One of two folding blades on a 33 inch drone rotor that turns anticlockwise, seen from above.

- Datum: the blade's pivot, 24 mm from the rotor's axis; x runs outward.
- Pivot: a 10 mm steel sleeve between two plates 10.8 mm apart. Two 1 mm washers, 24 mm across, and a spring washer 0.8 mm high share that gap.
- Two 10 mm posts stand 17.5 mm from the rotor's axis, square to the line of the pivots. They stop the fold, which must reach at least 90° each way.
- Thrust: 30 N per blade in hover at 2,350 rpm, 75 N at most. Top speed 3,600 rpm.
- It swings open by rotation alone.
- Outdoors, 0 to 45 °C, with spray chemicals.
- 16,000 a year.

Twisted blades in this number call for moulding, and glass-filled nylon gives stiffness at low weight. The blade reaches 395 mm from its pivot, which makes the 33 inch circle.

Its own pull governs the root: an estimated 2.5 kN at 3,600 rpm. The eye is 8 mm thick and 32 mm wide. The sleeve then bears 2,500 / (10 × 8) = 31 MPa, and the section beside the bore about 16 MPa. The root's sides, just outward of the eye, meet the posts at 99° of fold.

So thick a root would mould with voids. Flutes 2.4 mm wide and 4 mm deep thin it from below. They run along the pull and round the eye, and leave a solid ring about the bore.

Seen from above, the blade is widest, 70 mm, at x = 90 and narrows to 9 mm at the tip. The blade angle falls from 23° to 8° between them. A flat underside and blunt edges of at least 1.1 mm let a two-part mould open straight.

The part in FreeCAD (millimetres):

```python
"""CCW propeller blade."""

import FreeCAD as App
import Part
from FreeCAD import Vector
from math import radians, tan

SLEEVE_D = 10
BLADE_ROOT = 16
BLADE_THICK = 8
BLADE_NECK = 20
FLUTE_PITCH, FLUTE_WIDE, FLUTE_DEEP, FLUTE_RAMP = 6, 2.4, 4, 18  # under the root
FLUTE_STARTS = [(6, -FLUTE_PITCH), (8.5, 0), (6, FLUTE_PITCH)]  # of the straight flutes
BLADE_ROWS = [  # x, y of the leading and the trailing edge, their heights, edge thickness, crown
    (36, 17, -19.5, 3, 0.2, 4.6, 1.2), (62, 21, -33, 10, -6, 2.2, 4), (90, 25, -45, 14, -16, 1.2, 5), (135, 24, -42, 15, -8, 1.1, 4.8),
    (200, 21, -35, 16, 1, 1.1, 4.2), (270, 17, -28, 18, 9, 1.1, 3.2), (335, 12, -21, 21, 15, 1.1, 2.2),
    (373, 5, -17, 23.5, 20, 1.1, 1.4), (395, -6, -15, 24, 22.8, 1.1, 0.6)]


def slope(angle):
    return tan(radians(angle))


def prism(points, way):
    return Part.Face(Part.makePolygon(points + [points[0]])).extrude(way)


def tongue(start, end_x, bottom, top):
    """A drafted bar along x with a half-round start, BLADE_THICK high; bottom and top are its half widths."""
    nose = Part.makeCone(bottom, top, BLADE_THICK, Vector(0, 0, 0), Vector(0, 0, 1), 180)
    nose.rotate(Vector(0, 0, 0), Vector(0, 0, 1), 90)
    nose.translate(start)
    corners = [(-bottom, 0), (bottom, 0), (top, BLADE_THICK), (-top, BLADE_THICK)]
    bar = prism([start + Vector(0, y, z) for y, z in corners], Vector(end_x - start.x, 0, 0))
    return nose.fuse(bar).removeSplitter()


def blade_section(hand, x, lead, trail, high, low, edge, crown):
    """A flat-bottomed aerofoil, whose blunt edges have draft."""
    nose, tail, lean = Vector(x, hand * lead, high), Vector(x, hand * trail, low), hand * edge * slope(2)
    start, end = nose + Vector(0, -lean, edge), tail + Vector(0, lean, edge)
    shares = ((0.0, 0), (0.1, 0.62), (0.32, 1), (0.65, 0.7), (1.0, 0))
    back = Part.BSplineCurve()
    back.interpolate(
        Points=[start + (end - start) * along + Vector(0, 0, crown * share) for along, share in shares],
        Parameters=[along for along, _ in shares])
    return Part.Wire([
        Part.makeLine(tail, nose), Part.makeLine(nose, start), back.toShape(), Part.makeLine(end, tail)])


hand = 1
lean = BLADE_THICK * slope(2)

# flutes, which widen downwards and run out along a ramp
flute_z = FLUTE_DEEP - BLADE_THICK
flute_end = 3 * BLADE_NECK
outer = 2 * FLUTE_PITCH + FLUTE_WIDE / 2
inner = 2 * FLUTE_PITCH - FLUTE_WIDE / 2
flutes = tongue(Vector(0, 0, flute_z), flute_end, outer + lean, outer)
flutes = flutes.cut(tongue(Vector(0, 0, flute_z), flute_end, inner - lean, inner))
flutes = flutes.fuse([
    tongue(Vector(x, y, flute_z), flute_end, FLUTE_WIDE / 2 + lean, FLUTE_WIDE / 2) for x, y in FLUTE_STARTS])
ramp_top = FLUTE_DEEP + BLADE_NECK * slope(FLUTE_RAMP)
ramp_low = FLUTE_DEEP - (flute_end - BLADE_NECK) * slope(FLUTE_RAMP)
flutes = flutes.cut(prism(
    [Vector(0, -BLADE_NECK, ramp_top), Vector(flute_end, -BLADE_NECK, ramp_top), Vector(flute_end, -BLADE_NECK, ramp_low)],
    Vector(0, 2 * BLADE_NECK, 0)))

part = tongue(Vector(0, 0, 0), BLADE_NECK, BLADE_ROOT, BLADE_ROOT - lean)
flat_x = 0.4 - BLADE_ROOT
part = part.cut(prism(  # a flat for the gate
    [Vector(-BLADE_NECK, -BLADE_ROOT, 0), Vector(flat_x, -BLADE_ROOT, 0),
     Vector(flat_x + BLADE_THICK * slope(0.6), -BLADE_ROOT, BLADE_THICK), Vector(-BLADE_NECK, -BLADE_ROOT, BLADE_THICK)],
    Vector(0, 2 * BLADE_ROOT, 0)))
rows = [(BLADE_NECK, BLADE_ROOT, -BLADE_ROOT, 0, 0, BLADE_THICK, 0)] + BLADE_ROWS
blade = Part.makeLoft([blade_section(hand, *row) for row in rows], True, False, False, 8)
part = part.fuse(blade).removeSplitter()
bore_r = (SLEEVE_D + 0.2) / 2
part = part.cut(Part.makeCone(bore_r + BLADE_THICK * slope(0.5), bore_r, BLADE_THICK))
part = part.cut(flutes)

result = part.removeSplitter()
Part.show(result)
```
